A light gripper hangs from a robot's tool flange on a thin sheet plate. An intermediate piece centres on the flange and backs the plate.

- Flange: stainless, ISO 9409-1-31.5-4-M5, 40 mm across. Datum: its face and axis.
- It has a 20 H7 recess, 6 mm deep, and four through threads M5 on a 31.5 mm circle at 45 degrees to the pin. The 5 mm pin, ISO 2338 m6, at (15.75, 0), stands 3.5 mm proud.
- Plate: 2 mm stainless, a 56 mm disc with two ears. Its load comes in at 38.5 mm from the axis, on both sides.
- The same M5 × 12 button screws hold everything and need 6 mm of thread.
- Gripper and load weigh 7 kg at most.
- Tools are changed often, in a wet room. It must come off by hand.
- 1,500 a year.

Frequent changes in the wet rule out a stainless spigot in a stainless recess, as the two can seize. Brass slides in it, does not rust and needs no coating. The price is mass, about 88 g, three times that of aluminium.

The disc is 56 mm, as wide as the plate. The plate's ears then overhang by 38.5 - 28 = 10.5 mm; on the bare 40 mm flange it would be 18.5 mm. It is 4 mm thick, which covers the 3.5 mm pin. With the 2 mm plate it leaves 6 mm of each screw for the flange's thread.

A spigot of 19.96 mm, 3 mm long and chamfered, centres the piece in the 20 mm recess. The reamed 5.1 mm hole fixes its angle, and four 5.5 mm holes let the screws pass. It is turned from bar, with spigot and face cut together so that they are square.

The pin's hole is wider than the pin, as the piece must come off by hand. Reamed to 5 H7, 5.000 to 5.012 mm, it could grip the m6 pin, 5.004 to 5.012 mm, by up to 0.012 mm. At 5.1 mm the pin has at least 0.088 mm of play. With the spigot's 0.04 mm, pin and hole may then differ in their distance from the axis by (0.088 + 0.04) / 2 = 0.064 mm before they bind. A 5.05 mm hole would allow 0.039 mm, which an error of 0.02 mm in each piece uses up. The price is that the piece can turn by about 0.3 degrees either way before its screws are tight. The hole's 0.5 mm lead-in is on the flange's side, where the pin enters.

The model, in build123d:

```python
"""Tool adapter."""

import math
from collections import namedtuple
from build123d import *

STOCK = 1.5
LEAD_IN = 0.5
SLIP = 0.04
CLEARANCE = {3: 3.4, 4: 4.5, 5: 5.5, 6: 6.6, 10: 12}
COUNTERBORE = {3: 6, 4: 8, 5: 9.5}


def level(z):
    return Plane.XY.offset(z)


def under(z):
    return Plane((0, 0, z), x_dir=(1, 0, 0), z_dir=(0, 0, -1))


def polar(radius, degrees):
    return radius * math.cos(math.radians(degrees)), radius * math.sin(math.radians(degrees))


def tangents(chain):
    """The angle of the outward normal of the tangent from each circle to the next."""
    return [math.atan2(v - y, u - x) - math.acos((r - s) / math.hypot(u - x, v - y)) for (x, y, r), (u, v, s) in zip(chain, chain[1:] + chain[:1])]


def outline(plane, chain, inset=0.0, least=2):
    """The closed wire of a chain, moved inward by inset; a corner that would vanish keeps the least radius."""
    ways, arcs = tangents(chain), []
    for (x, y, r), come, go in zip(chain, ways[-1:] + ways, ways):
        turn = (go - come) % math.tau if r > 0 else -((come - go) % math.tau)
        middle, radius = come + turn / 2, r - inset
        if r > 0 and radius < min(r, least):
            back, radius = (min(r, least) - radius) / math.cos(turn / 2), min(r, least)
            x, y = x - back * math.cos(middle), y - back * math.sin(middle)
        arcs.append([plane.from_local_coords((x + radius * math.cos(a), y + radius * math.sin(a))) for a in (come, middle, go)])
    return Wire([e for arc, after in zip(arcs, arcs[1:] + arcs[:1]) for e in (Edge.make_three_point_arc(*arc), Edge.make_line(arc[2], after[0]))])


def prism(planes, chain, *rows):
    """A straight-sided solid through rows of (place, inset)."""
    if len(rows) == 2 and rows[0][1] == rows[1][1]:
        return Solid.extrude(Face(outline(planes(rows[0][0]), chain, rows[0][1])), planes(rows[1][0]).origin - planes(rows[0][0]).origin)
    return Solid.make_loft([outline(planes(at), chain, inset) for at, inset in rows], ruled=True)


def slab(planes, chain, start, end, inset=0.0):
    return prism(planes, chain, (start, inset), (end, inset))


def spun(at, way, profile):
    """A solid of revolution from (radius, distance along way) points."""
    plane = Plane(at, z_dir=way)
    return Solid.revolve(Face(Wire.make_polygon([plane.from_local_coords((r, 0, z)) for r, z in profile])), 360, Axis(at, way))


def ring(pcd, count, start=None):
    return [polar(pcd / 2, (180 / count if start is None else start) + 360 * k / count) for k in range(count)]


def corners(x, y):
    return [(x, y), (-x, y), (-x, -y), (x, -y)]


def broken(profile):
    """A turned profile of (radius, z); a third number is the chamfer at that corner."""
    points = []
    for before, (r, z, *size), after in zip(profile[-1:] + profile, profile, profile[1:] + profile[:1]):
        points += [tuple(Vector(r, z) + (Vector(*q[:2]) - Vector(r, z)).normalized() * size[0])[:2] for q in (before, after)] if size else [(r, z)]
    return points


Screws = namedtuple("Screws", "plane points d length grip head", defaults=["ISO4762"])
Holes = namedtuple("Holes", "name plane points steps thread fit flat", defaults=[0, False, False])
Facing = namedtuple("Facing", "name plane chain height", defaults=[2 * STOCK])
Pocket = namedtuple("Pocket", "name plane chain height land", defaults=[2 * STOCK, 0])
Spigot = namedtuple("Spigot", "name plane d height tip", defaults=[0])  # tip is the height of an end that gets a lead-in
Keyseat = namedtuple("Keyseat", "name plane chain height")
Groove = namedtuple("Groove", "name plane d width depth")


def cleared(name, screws, plane, depth, sunk=0):
    return Holes(name, plane, screws.points, [(COUNTERBORE.get(screws.d), sunk)] * bool(sunk) + [(CLEARANCE[screws.d], depth)])


def machine(*features):
    """Cuts faces and holes into the part that is being built."""
    for feature in features:
        if isinstance(feature, (Facing, Pocket, Keyseat)):
            add(slab(feature.plane.offset, feature.chain, 0, feature.height), mode=Mode.SUBTRACT, clean=False)
            continue
        if isinstance(feature, Spigot):
            r = feature.d / 2
            end = [(r - LEAD_IN - feature.height + feature.tip, feature.height), (r, feature.tip - LEAD_IN)] if feature.tip else [(r, feature.height)]
            add(spun(feature.plane.origin, feature.plane.z_dir, [(r, 0), (r + 20, 0), (r + 20, feature.height), *end]), mode=Mode.SUBTRACT, clean=False)
            continue
        if isinstance(feature, Groove):
            add(spun(feature.plane.origin, feature.plane.z_dir, [(feature.d / 2 + r, z) for r, z in corners(feature.width / 2, feature.depth)]), mode=Mode.SUBTRACT, clean=False)
            continue
        tops = [-0.01] + [depth for _, depth in feature.steps]
        wall = [(d / 2, -z) for (d, depth), top in zip(feature.steps, tops) for z in (top, depth)]
        if feature.fit:
            wall[:1] = [(wall[0][0] + LEAD_IN + 0.01, 0.01), (wall[0][0], -LEAD_IN)]
        profile = [(0, 0.01), *wall, (0, wall[-1][1])]
        add([spun(feature.plane.from_local_coords(p), feature.plane.z_dir, profile) for p in feature.points], mode=Mode.SUBTRACT, clean=False)


SHEET = 2
FLANGE_BORE = 20
FLANGE_PCD = 31.5
FLANGE_PIN = 5
PIN_PLAY = 0.1  # the piece comes off the flange's m6 pin by hand
TOOL_D = 56
ADAPTER_THICK = 4
SPACER_Z = ADAPTER_THICK + SHEET
TOOL_SCREWS = Screws(level(0), ring(FLANGE_PCD, 4), 5, 12, SPACER_Z, "ISO7380")


def turned(profile, *cuts):
    with BuildPart() as piece:
        with BuildSketch(Plane.XZ):
            with BuildLine():
                Polyline(*broken(profile), close=True)
            make_face()
        revolve(axis=Axis.Z)
        machine(*cuts)
    return piece.part


TOOL_ADAPTER = [(0, -3), ((FLANGE_BORE - SLIP) / 2, -3, LEAD_IN), ((FLANGE_BORE - SLIP) / 2, 0), (TOOL_D / 2, 0, 0.3), (TOOL_D / 2, ADAPTER_THICK, 0.3), (0, ADAPTER_THICK)]
TOOL_ADAPTER_HOLES = [cleared("screws", TOOL_SCREWS, level(ADAPTER_THICK), ADAPTER_THICK + 0.1), Holes("pin", under(0), [(FLANGE_PCD / 2, 0)], [(FLANGE_PIN + PIN_PLAY, ADAPTER_THICK + 0.1)], fit=True)]  # the pin enters from the flange's side

result = turned(TOOL_ADAPTER, *TOOL_ADAPTER_HOLES)
```
